A cassette platform turns 90° between two fixed stops, and these stops alone define its end positions. Design the stop, one part for both ends; that makes 300 a year. Each end position must be adjustable by at least 1° each way on the finished stage, with tools from the motor's side only.

The stop sits in a 9 mm thick aluminium plate, in a Ø6.1 hole 52.5 mm from the swivel axis. On the motor's side the hole opens into a recess, Ø18 and 2.5 mm deep.

Depths count from the plate's other face, toward the platform. The platform carries a Ø6 pin on a 54 mm radius. Its free end is at 11 mm, and at 21 mm it enters its holder, which must pass freely. With the platform at its nominal end position, the hole lies 8.5° beyond the pin. A fixed flange reaches out to 42 mm from the axis.

The motor holds the pin on the stop with up to 1.9 N m about the swivel axis.

Adjustment from the far side of the plate suggests an eccentric: turn it, then lock it. The nose is Ø10 and stands 1.5 mm off the shank's axis. At 54 mm radius that moves the end position by just over 1.5° each way, against the 1° asked.

The pin presses with 1.9 N m / 54 mm = 35 N. This tries to turn the stop with at most 35 N x 1.5 mm = 0.05 N m, which a thin M6 nut holds easily.

I turn it from 303 stainless bar and mill the nose off centre. The Ø14 body seats on the plate and is wide enough to carry the whole nose. It is 10 mm long and ends 1 mm short of the pin's tip. The nose goes on to 19.5 mm, so it meets 8.5 mm of the pin and clears the holder by 1.5 mm.

The M6 shank is 10.5 mm long and ends 1 mm beyond the nut. Its screwdriver slot lies in line with the throw and shows the line along which the nose is offset.

The part in CadQuery (millimetres):

```python
"""Stop eccentric. Hangs from z = 0. Turned by its slot and locked by its nut, both on the motor's side of the plate, it sets a station by 1.5 degrees each way."""

import cadquery as cq

LEAD_IN = 0.5
STOP_D, STOP_H, STOP_NOSE_D, STOP_NOSE_L, STOP_THROW = 14, 10, 10, 9.5, 1.5
STOP_SHANK_L = 10.5
STOP_SLOT_W = 1.5
STOP_SLOT_DEEP = 1.5
STOP_M = 6

stop = cq.Workplane("XY").circle(STOP_D / 2).extrude(-STOP_H)
nose = cq.Workplane("XY", origin=(STOP_THROW, 0, -STOP_H)).circle(STOP_NOSE_D / 2).extrude(-STOP_NOSE_L)
shank = cq.Workplane("XY").circle(STOP_M / 2).extrude(STOP_SHANK_L).faces(">Z").edges().chamfer(LEAD_IN)
slot = cq.Workplane("XY", origin=(0, 0, STOP_SHANK_L)).rect(STOP_D, STOP_SLOT_W).extrude(-STOP_SLOT_DEEP)

result = stop.union(nose).union(shank).cut(slot)
```
